This hollow shaft brings a chain's drive into a robot joint's reducer and carries the joint's brake, while a 20 mm cable tube, which turns only with the joint, runs through it. With z = 0 at the gear head's seat and plus toward the output, it runs in 35 x 47 x 7 bearings at z 12 to 19 and -29 to -22, with a 35 mm wave generator between them on a 3 x 3 x 10 key centred at z 5; behind come a brake disc (34.5 mm bore with a flat 16.67 mm from the axis, z -46 to -58.5), an oil seal for 32 mm (-71.5 to -67.5), a 30 mm sprocket bore with a flat 14.22 mm from the axis (-78.6 to -72.5), its M30 x 1 nut (to -82.1) and a seal for 28 mm (-86.5 to -82.5). It turns at up to 4,040 rpm with 2.1 N m and 200 N of side pull at z -77; we need 400 a year.

Everything must slide on from one end or the other, so the diameters fall away from a 38 mm collar. Bearings and wave generator come on from the front over a ground 35.02 mm seat. Brake, case seal, sprocket with its nut, and lid seal come from the rear over 34.46, 31.96, 29.96 and 27.96 mm. The shaft is 105.5 mm long.

The 22 mm bore leaves 1 mm round the cable tube. The thinnest wall is then 3 mm, at the rear seal. The side pull bends the shaft beside its rear bearing by 200 x 48 = 9.6 N m, about 3 MPa, so stiffness and wear decide rather than strength.

The seal lip on the larger track runs at 6.8 m/s. I therefore choose 42CrMo4, turned from tube, with the seal end induction hardened and the seats ground. Milled flats drive brake and sprocket. The sprocket slides off dry; the brake disc is also held by a removable retaining compound. The sprocket's flat runs on through the thread, which lets the cutter pass out.

The part in CadQuery (millimetres):

```python
"""Input shaft. Carries the brake, which so holds the arm without the chain."""

import cadquery as cq

PRESS, SLIP, LEAD = 0.02, 0.04, 0.5  # interference and play on a diameter; lead-in chamfer

BEARING_W = 7
ENCODER_L = 8
STATOR_Z = -9

ROLLER = (18, 88, 66)  # crossed roller bearing: width, race diameter, bore
FLEX = (63, 3, 90)  # flexspline: diameter, flange thickness, pilot
SHAFT = (35, 22, 38, 47)  # bearing seat, bore, rotor seat, bearing's outer diameter
STATOR = (76, 50, 32)  # outside, bore, length
REAR = (72, 64, 3, 14)  # brake and encoder: diameter, bolt circle, screw, brake length
FIT = 0.02  # interference of the ground seats
KEY = (3, 10, 1.8, 5)  # of the wave generator: width and height, length, depth in the shaft, z of its middle
CAM_FRONT = 12  # where the wave generator's hub ends

SEAT_D = SHAFT[0] + FIT
BRAKE_BORE = SHAFT[0] - 0.5
BRAKE_FLAT = BRAKE_BORE / 2 - 0.6
BACK = ROLLER[0] + FLEX[1]
HOUSING_END = STATOR_Z - STATOR[2] - 4
SHIELD_END = HOUSING_END - 6

DRY_END = SHIELD_END - ENCODER_L
DRAIN_GAP = 6.5
INPUT_BRAKE_Z = DRY_END + REAR[3]
CASE_Z = DRY_END - DRAIN_GAP
CASE_FLOOR = 6
CASE_ROOM = 11
FLOOR_Z, LID_Z = CASE_Z - CASE_FLOOR, CASE_Z - CASE_FLOOR - CASE_ROOM
CASE_SEAL = (32, 42, 4)
LID_SEAL = (28, 38, 4)
CHAIN_Z, SPROCKET_HUB, SPROCKET_BORE, SPROCKET_FLAT = (FLOOR_Z + LID_Z) / 2, (41, -1.6, 4.5), 30, 14.2
THREAD_END = LID_Z + 0.4


def stepped_shaft(inside, front, steps):
    """steps: (diameter, z at which it ends), from the front backward. Each step has a lead-in."""
    r = steps[0][0] / 2
    corners = [(inside / 2, front), (r - 0.3, front), (r, front - 0.3)]
    for (d, z), (after, _) in zip(steps, steps[1:]):
        if d > after:
            corners += [(d / 2, z + LEAD), (d / 2 - 0.2, z), (after / 2, z)]
        else:
            corners += [(d / 2, z), (after / 2 - 0.2, z), (after / 2, z - LEAD)]
    d, end = steps[-1]
    corners += [(d / 2, end + 0.3), (d / 2 - 0.3, end), (inside / 2, end)]
    return cq.Workplane("XZ").polyline(corners).close().revolve(360, (0, 0, 0), (0, 1, 0))


def flat(x, z0, z1):
    """The mill's way over a shaft, for a flat that carries torque."""
    return cq.Workplane("YZ", origin=(x, 0, (z0 + z1) / 2)).rect(28, z1 - z0).extrude(1)


def keyseat(tight=PRESS):
    """A keyseat, P9 in width."""
    width, length, depth, z = KEY
    return (
        cq.Workplane("YZ", origin=(SHAFT[0] / 2 - depth, 0, z))
        .slot2D(length - tight, width - tight, 90)
        .extrude(width)
    )


SPROCKET_STEPS = [(CASE_SEAL[0] - SLIP, CHAIN_Z + SPROCKET_HUB[1]), (SPROCKET_BORE - SLIP, THREAD_END)]  # the seal's track; the seat, which ends in an M30 x 1 thread
SPROCKET_STEPS[0] = (CASE_SEAL[0] - SLIP, CHAIN_Z + SPROCKET_HUB[2])

steps = [
    (SEAT_D, -BACK - 1 - BEARING_W),
    (SHAFT[2], INPUT_BRAKE_Z - 1),
    (BRAKE_BORE - SLIP, DRY_END - 1),
    *SPROCKET_STEPS,
    (LID_SEAL[0] - SLIP, LID_Z - LID_SEAL[2]),
]
shaft = (
    stepped_shaft(SHAFT[1], CAM_FRONT + BEARING_W, steps)
    .cut(keyseat())
    .cut(flat(BRAKE_FLAT, INPUT_BRAKE_Z - REAR[3] - 2 * ENCODER_L, INPUT_BRAKE_Z - 1))
    .cut(flat(SPROCKET_FLAT, LID_Z - 10, CHAIN_Z + SPROCKET_HUB[2]))
)

result = shaft
```
